Rain and extinguisher powder must not enter the drone's electronics bay where the roof meets the body. Please design what closes that joint.

The body has a flat ledge with an upstanding wall round its outside. From the centre, x to the nose, the wall's inner face has corners at (±157.6, ±54) and (±56.1, ±147.6), rounded 9.6 mm. The ledge's inner edge has corners at (±152, ±51.5) and (±53.9, ±142). Eight posts, 7.6 mm in diameter, rise through the ledge at (±51, ±142) and (±152, ±44), on 14 mm bosses. The roof is screwed down hard onto the posts, and its flat rim then lies 2 mm above the ledge. The rim covers the ledge, and 14 mm pads, level with it and 3 mm thick, cover the bosses. Each screw's head sits on a pad, in a 7 mm well that is open to the sky. The roof comes off for service, outdoors. Sixty a year.

The posts set the gap at 2 mm, so the seal only has to be thicker than that and soft. Closed-cell foam 3 mm thick is squeezed by a third and soaks up no water.

It is cut by laser as one closed frame, so there is no butt joint to leak. The strip is 5.4 mm wide and starts 0.2 mm inside the wall, which lets it drop in without buckling.

The posts stand on the ledge's inner edge, where a plain strip would be cut down to 1.5 mm. The frame therefore widens there to 14 mm rings, which rest on the bosses and are trimmed to the outline at the wall. Their 7.8 mm holes slip over the posts and also locate the frame while it is bonded down.

The seal can't stop rain that runs into the roof's screw wells. Pads only 3 mm high leave the wells open to the bay on their inner side, by up to 2.4 mm. The roof's designer is therefore asked to carry them up round the wells until they meet the skin, which takes 8 mm from the rim's underside. Water will still stand round the screws' heads and creep down their threads, and screw holes that run right through the posts let it into the bay. The body's designer is therefore asked to end these holes blind, 8 mm below the posts' tops, which leaves room for the 6 mm inserts and a 3 mm floor. The bay stays dry only with both changes. The seal suits them as it is: its rings lie under the same pads, and hold back water that creeps out over the posts' tops.

The model, in CadQuery:

```python
"""Canopy seal."""

import cadquery as cq

BODY_NOSE, BODY_SIDE = (160, 55), (57, 150)  # corners of the octagon
BODY_CORNER, BODY_WALL = 12, 2.4
RIM_W = 8
SEAL_T = 3
BOSS_D = 14
POST_D = 7.6
BODY_SCREWS = [(sx * 51, sy * 142) for sx in (1, -1) for sy in (1, -1)] + [(sx * 152, sy * 44) for sx in (1, -1) for sy in (1, -1)]  # the posts


def octagon(inset):
    """The body's plan, set in from its skin."""
    quarter = [BODY_NOSE, BODY_SIDE]
    half = quarter + [(-x, y) for x, y in quarter[::-1]]
    return (
        cq.Workplane("XY")
        .polyline(half + [(-x, -y) for x, y in half])
        .close()
        .offset2D(-inset, "intersection")
        .extrude(SEAL_T)
        .edges("|Z")
        .fillet(max(BODY_CORNER - inset, 3))
    )


outside, inside = octagon(BODY_WALL + 0.2), octagon(RIM_W)
screws = cq.Workplane("XY").pushPoints(BODY_SCREWS)
bosses = screws.circle(BOSS_D / 2).extrude(SEAL_T)
posts = screws.circle(POST_D / 2 + 0.1).extrude(SEAL_T)

result = outside.cut(inside).union(bosses).cut(posts).intersect(outside, clean=True)
```
